A recovery winch sits ahead of the nose of an unmanned vehicle, and this member carries it. Take the front faces of two upright 40 mm frame posts, centred 213 mm either side of the middle, as the datum, along with the level of the winch's foot. The winch is centred 65 mm ahead of the posts and 30 mm to the right, and has four M8 threads in its underside, 76 mm apart lengthwise and 124 across. Its rope pulls forward with up to 11 kN, 58 mm above the foot. Screws can be reached only from below. Mud and water are constant; ten vehicles a year need one each.

The rope pulls above its seat, so the beam is twisted as well as bent. That calls for a closed section, and I take 120 x 60 x 4 S355 tube, laid flat. It is sawn to 466 mm, flush with the posts' outer faces, and welded to them.

Bending forward is 11 kN x 183 x 243 / 426 = 1.15 kN m. Less the screw holes, that is about 30 MPa. The pull acts 88 mm above the tube's middle and twists it with 970 N m. The nearer post takes 57 per cent of this, a shear of about 11 MPa.

The 120 mm width puts the winch's whole screw pattern on the top wall. Each 9 mm hole there has a 16 mm hole below it in the bottom wall, which lets an M8 cap screw, 13 mm over its head, and its key through. The lower holes are countersunk for hands. The wall round the rear screws needs a proof pull.

The part in build123d (millimetres):

```python
"""Winch beam. Its origin is its own middle."""

from itertools import pairwise
from math import radians, sin, tan
from build123d import *

TUBE = 40
TUBE_WALL = 2
RAIL_Y = 213
NOSE_X = 1120
RAIL_OUT = RAIL_Y + TUBE / 2
BEAM_WALL = 4
EDGE_BREAK = 0.4  # the chamfer on cut edges that a hand meets
WINCH_X = 1185
WINCH_Y = -30
WINCH_BOLTS = (76, 124)
WINCH_BEAM, KEY_HOLE = (120, 60), 16
CUT = Mode.SUBTRACT
SIDES = (-1, 1)


def on(frames, places):
    """The same places in each of several frames."""
    return [f * p for f in frames for p in ([places] if isinstance(places, Location) else places)]


def corners_of(size, z):
    return [Pos(a * size[0] / 2, b * size[1] / 2, z) for a in SIDES for b in SIDES]


OVER = Rot(180, 0, 0)


def rounded(points, closed=True):
    """Lines and arcs through corners (x, y) or (x, y, radius); in space (x, y, z, radius)."""
    spots = [Vector(*p[:3]) if len(p) > 3 else Vector(*p[:2]) for p in points]
    edges, ends = [], []
    for k, (p, at) in enumerate(zip(points, spots)):
        r = p[-1] if len(p) > 2 and (closed or 0 < k < len(points) - 1) else 0
        if r:
            a, b = (spots[k - 1] - at).normalized(), (spots[(k + 1) % len(spots)] - at).normalized()
            half = radians(a.get_angle(b)) / 2
            ends.append((at + a * (r / tan(half)), at + (a + b).normalized() * (r / sin(half) - r), at + b * (r / tan(half))))
        else:
            ends.append((at,))
    for here, there in pairwise(ends + ends[:closed]):
        edges += [Edge.make_three_point_arc(*here)] if len(here) > 1 else []
        edges += [Edge.make_line(here[-1], there[0])] if (here[-1] - there[0]).length > 1e-4 else []
    return Wire(edges)


def plate(points, lo, hi, plane=Plane.XY, mode=Mode.ADD):
    """An outline on a plane, extruded from lo to hi along the plane's normal."""
    with BuildSketch(plane.offset(lo)) as outline:
        add(Face(rounded(points)))
    extrude(outline.sketch, amount=hi - lo, dir=plane.z_dir, mode=mode)


def oblong(xs, ys, r=0):
    return [(xs[0], ys[0], r), (xs[1], ys[0], r), (xs[1], ys[1], r), (xs[0], ys[1], r)]


def span(size, middle=0):
    return middle - size / 2, middle + size / 2


def block(xs, ys, zs, r=0, along="z", mode=Mode.ADD):
    """A box between limits, with the edges along one axis rounded."""
    plane, a, b, (lo, hi) = {"z": (Plane.XY, xs, ys, zs), "x": (Plane.YZ, ys, zs, xs), "y": (Plane.XZ, xs, zs, (-ys[1], -ys[0]))}[along]
    plate(oblong(a, b, r), lo, hi, plane, mode)


def bores(places, d, depth):
    """A hole under each place."""
    add([p * Pos(0, 0, -depth) * Solid.make_cylinder(d / 2, depth) for p in places], mode=CUT)


def box_tube(size, lo, hi, along, wall=TUBE_WALL, wide=None):
    """EN 10219 hollow section on one of the axes."""
    for less, r, mode in ((0, 2 * wall, Mode.ADD), (2 * wall, wall, CUT)):
        limits = [span((wide or size) - less), span(size - less)]
        limits.insert("xyz".index(along), (lo, hi))
        block(*limits, r, along, mode)


def winch_beam_holes():
    """On the beam's underside, for the quad winch foot of 124 x 76."""
    wide, high = WINCH_BEAM
    return on([Pos(WINCH_X - NOSE_X - wide / 2, WINCH_Y, -high / 2) * OVER], corners_of(WINCH_BOLTS, 0))


wide, high = WINCH_BEAM
with BuildPart() as beam:
    box_tube(high, -RAIL_OUT, RAIL_OUT, "y", BEAM_WALL, wide)
    bores(winch_beam_holes(), 9, high)
    with Locations(winch_beam_holes()):
        CounterSinkHole(KEY_HOLE / 2, KEY_HOLE / 2 + EDGE_BREAK, BEAM_WALL, 90)  # screws and key come in from below

result = beam.part
```
